- Lower half of the camera case under a toy quadcopter.
- Datum: craft's centre axis, floor at z = 0, lens toward -y.
- A lid, 1.1 mm thick, closes it at z 7.1 and lies against the hub's flat underside at z 8.2. The camera's head reaches z 7.9, so the lid has a notch for it in its front edge, 5.4 mm wide and back to y -11.4. Two 1.4 mm screws with 2.7 mm heads, driven from below at (±12.3, 0), hold both to the hub.
- Video board: 19 x 16 x 0.8 mm, centred at y -1, with parts up to 1.6 mm tall on top. It gets warm.
- Camera head: 5 x 5 x 2.1 mm, with a barrel of 3.8 mm diameter and 3.1 mm length. It looks 7° down; the middle of its front is at y -16.4, z 4.75.
- Three 0.6 mm wires leave toward +x at y -5, and a 0.6 mm antenna wire leaves to the rear at x 3.4.
- The battery's clips start at y 12.1.
- It must stay clear of the floor. 100,000 a year.

Height is the problem. On a plain floor at z 5.5, the board with its parts would reach 5.5 + 0.8 + 1.6 = 7.9, above the lid's 7.1. So the tray's base stays shallow at z 4.4, and a well under the board goes down to z 3.1. The board then lies at z 4.2 and its parts end 0.5 mm under the lid.

The head gets its own pocket, whose front wall leans with it and so sets the 7°. This is the lowest point, 1.6 mm above the floor. A round nose surrounds the barrel with a 4.2 mm hole, which just takes its tilt.

Black ABS is moulded with walls of 1 to 1.1 mm; one slide from the front forms the nose. The case is 25 x 26.4 mm and ends 0.5 mm ahead of the battery's clips. Ears at the sides take the screws and leave room for their heads. Notches in the rim let the wires out, and two small slots in front let in air.

CAD program (build123d, mm):

```python
"""Camera tray."""

import math
from build123d import *

WALL, INSIDE_R = 1, 0.4
PLAY, ROOM = 0.05, 0.1  # a side: where pieces locate, and where they only pass
DRAFT, LEAST_DRAFT = 1, 0.6
CLEAR_D = 1.6
PAN_D = 2.7
HUB_LOW = 8.2
SIDE_POSTS = [(-12.3, 0), (12.3, 0)]
CASE_W, CASE_FRONT, CASE_CORNER, CASE_LOW = 25, -14.8, 3.5, 4.4
CASE_REAR = 11.6
CASE_WALL = 1.1
EAR_R = 1.9
CASE_SPLIT, CASE_FLOOR = HUB_LOW - CASE_WALL, CASE_LOW + CASE_WALL
NOSE_Z, NOSE_FRONT, NOSE_R, NOSE_HOLE_D, NOSE_FLARE = 4.95, -16.1, 3.2, 4.2, 1
CHIN_HALF, CHIN_REAR = 8, -5
SUMP_HALF, SUMP_FRONT, SUMP_LOW = 10.7, -10.2, 3.1  # the video board's well
CASE_VENT_X, CASE_VENT = 10.1, (0.9, 4.5, 1.1)
LEAD_Y, LEAD_D = -5, 0.6
WHIP_X = 3.4
WHIP_D = 0.6
BARREL_L = 3.1
HEAD_W = 5
LENS_TILT = 7  # it looks a little down
LENS_PLACE = Pos(0, -16.4, NOSE_Z - 0.2) * Rot(LENS_TILT, 0, 0)
NOSE_AXIS = Axis((0, 0, NOSE_Z), (0, 1, 0))


def outline(plane, *points):
    """A polygon on a plane."""
    with BuildSketch(plane) as shape:
        with BuildLine():
            Polyline(*points, close=True)
        make_face()
    return shape.sketch


def lean(height, degrees=DRAFT):
    return height * math.tan(math.radians(degrees))


def polar(radius, bearing, across=0):
    c, s = math.cos(math.radians(bearing)), math.sin(math.radians(bearing))
    return radius * c - across * s, radius * s + across * c


ON_FLOOR = (Align.CENTER, Align.CENTER, Align.MIN)
HANGING = (Align.CENTER, Align.CENTER, Align.MAX)


def case_plan(inset=0):
    with BuildSketch(Plane.XY.offset(CASE_SPLIT)) as plan:
        with Locations((0, (CASE_FRONT + CASE_REAR) / 2)):
            RectangleRounded(CASE_W - 2 * inset, CASE_REAR - CASE_FRONT - 2 * inset, CASE_CORNER - inset)
    return plan.sketch


def on_head(back, up):
    """The (y, z) of a point of the camera's head, measured from the middle of its barrel's face."""
    return tuple((LENS_PLACE * Pos(0, back, up)).position)[1:]


def chin_section(inset=0):
    r, floor, half = NOSE_R - inset, CASE_LOW + inset + 0.1, CHIN_HALF - inset
    x, z = polar(r, -38)
    with BuildSketch(Plane.XZ) as section:
        with BuildLine():
            ThreePointArc((-x, NOSE_Z + z), (0, NOSE_Z - r), (x, NOSE_Z + z))
            for side in (-1, 1):
                TangentArc((side * x, NOSE_Z + z), (side * half, floor), tangent=(-side * z, x))
            Polyline((-half, floor), (-half, CASE_SPLIT), (half, CASE_SPLIT), (half, floor))
        make_face()
    return section.sketch


def chin(inset=0):
    """The swelling under the lens, or the room in it."""
    front, rear, draft = CASE_FRONT + inset, CHIN_REAR - inset, lean(CASE_SPLIT)
    with BuildPart() as body:
        extrude(chin_section(inset), -CASE_FRONT, dir=(0, -1, 0))
        extrude(outline(Plane.YZ, (front, CASE_SPLIT), (front + draft, 0), (rear - draft, 0), (rear, CASE_SPLIT)), CHIN_HALF + 1, both=True, mode=Mode.INTERSECT)
    return body.part


def head_well(wall=0):
    """The room for the camera's head, whose front wall leans with it, or the outside of that room."""
    (seat, low), top = on_head(BARREL_L - PLAY, -HEAD_W / 2 - PLAY), CASE_SPLIT if wall else HUB_LOW
    with BuildPart() as well:
        for z in (low - wall, top):
            half, front, rear = HEAD_W / 2 + PLAY + wall + lean(z - low), seat - wall - lean(z - low, DRAFT if wall else LENS_TILT), CHIN_REAR - 1.3 + wall + lean(z - low)
            add(outline(Plane.XY.offset(z), (-half, front), (half, front), (half, rear), (-half, rear)))
        loft()
        if wall:
            fillet([edge for edge in well.edges() if edge.center().Z < top - ROOM], wall)
    return well.part


def sump(inset=0):
    """The well for the video board, or the room in it."""
    low, rear = SUMP_LOW + inset, CASE_REAR - ROOM - inset
    with BuildPart() as well:
        with BuildSketch(Plane.XY.offset(low)):
            with Locations((0, (SUMP_FRONT + inset + rear) / 2)):
                RectangleRounded(2 * (SUMP_HALF - inset), rear - SUMP_FRONT - inset, CASE_CORNER / 2 - inset)
        extrude(amount=(CASE_SPLIT if inset else CASE_FLOOR) - low, taper=-LEAST_DRAFT)
        if not inset:
            fillet(well.faces().sort_by(Axis.Z)[0].edges(), 0.7)
    return well.part


def tray_room():
    """Inside the camera's tray."""
    with BuildPart() as room:
        extrude(case_plan(CASE_WALL), CASE_FLOOR - CASE_SPLIT, taper=DRAFT)
        fillet(room.faces().sort_by(Axis.Z)[0].edges(), INSIDE_R)
        add(chin(CASE_WALL))
        add(sump(CASE_WALL))
        add(head_well())
        with Locations(*SIDE_POSTS):
            Cylinder(PAN_D / 2 + 0.3 + WALL, CASE_SPLIT, align=ON_FLOOR, mode=Mode.SUBTRACT)
        # notches for the whip and the lead, which the lid grips there
        with Locations((CASE_W / 2, LEAD_Y, CASE_SPLIT)):
            Box(3, 3 * LEAD_D + 2 * ROOM, LEAD_D, align=HANGING)
        with Locations((WHIP_X, CASE_REAR, CASE_SPLIT)):
            Box(WALL, 3, WHIP_D, align=HANGING)
    return room.part


def case_vents():
    with BuildPart() as vents:
        with Locations(*[(side * CASE_VENT_X, CASE_FRONT, CASE_LOW) for side in (-1, 1)]):
            Box(*CASE_VENT, align=(Align.CENTER, Align.MIN, Align.MIN))
    return vents.part


def nose_hole():
    with BuildPart() as hole:
        with BuildSketch(Plane.XZ.offset(-NOSE_FRONT)):
            with Locations((0, NOSE_Z)):
                Circle(NOSE_HOLE_D / 2)
        extrude(amount=-BARREL_L)
    return hole.part


rim, wall = NOSE_R - 0.03, CASE_FRONT + ROOM
with BuildPart() as flare:  # the nose blends into the case's front
    with BuildSketch(Plane.XY.offset(NOSE_Z)):
        with BuildLine():
            start, end = (rim - ROOM, wall - NOSE_FLARE), (rim + NOSE_FLARE + 0.4, wall)
            TangentArc(start, end, tangent=(0.3, 1))
            Polyline(end, (end[0], wall + 0.3), (0, wall + 0.3), (0, start[1]), start)
        make_face()
    revolve(axis=NOSE_AXIS)
    extrude(chin_section(PLAY), -NOSE_FRONT, dir=(0, -1, 0), mode=Mode.INTERSECT)
with BuildPart() as tray:
    extrude(case_plan(), CASE_LOW - CASE_SPLIT, taper=DRAFT)
    fillet(tray.faces().sort_by(Axis.Z)[0].edges(), 0.7)
    add(chin())
    add(sump())
    add(head_well(WALL))
    with BuildSketch(Plane.XY.offset(NOSE_Z)) as nose:
        with BuildLine():
            Polyline((0, CASE_FRONT + 0.3), (rim, CASE_FRONT + 0.3), (rim - PLAY, NOSE_FRONT), (0, NOSE_FRONT), close=True)
        make_face()
        fillet(nose.vertices().group_by(Axis.Y)[0].sort_by(Axis.X)[-1], 0.45)
    revolve(axis=NOSE_AXIS)
    add(flare.part)
    # the wall over the nose fills the lid's notch
    with Locations((0, CASE_FRONT, CASE_SPLIT)):
        Box(HEAD_W + 2 * ROOM, CASE_WALL, CASE_WALL - ROOM, align=(Align.CENTER, Align.MIN, Align.MIN))
    # ears for the two screws, with room for their heads
    with Locations(*[(x, y, CASE_SPLIT - WALL) for x, y in SIDE_POSTS]):
        Cylinder(EAR_R, WALL, align=ON_FLOOR)
        Cylinder(PAN_D / 2 + 0.3, CASE_SPLIT, align=HANGING, mode=Mode.SUBTRACT)
        Cylinder(CLEAR_D / 2, WALL, align=ON_FLOOR, mode=Mode.SUBTRACT)
    add(tray_room(), mode=Mode.SUBTRACT)
    add(nose_hole(), mode=Mode.SUBTRACT)
    add(case_vents(), mode=Mode.SUBTRACT)

result = tray.part
```
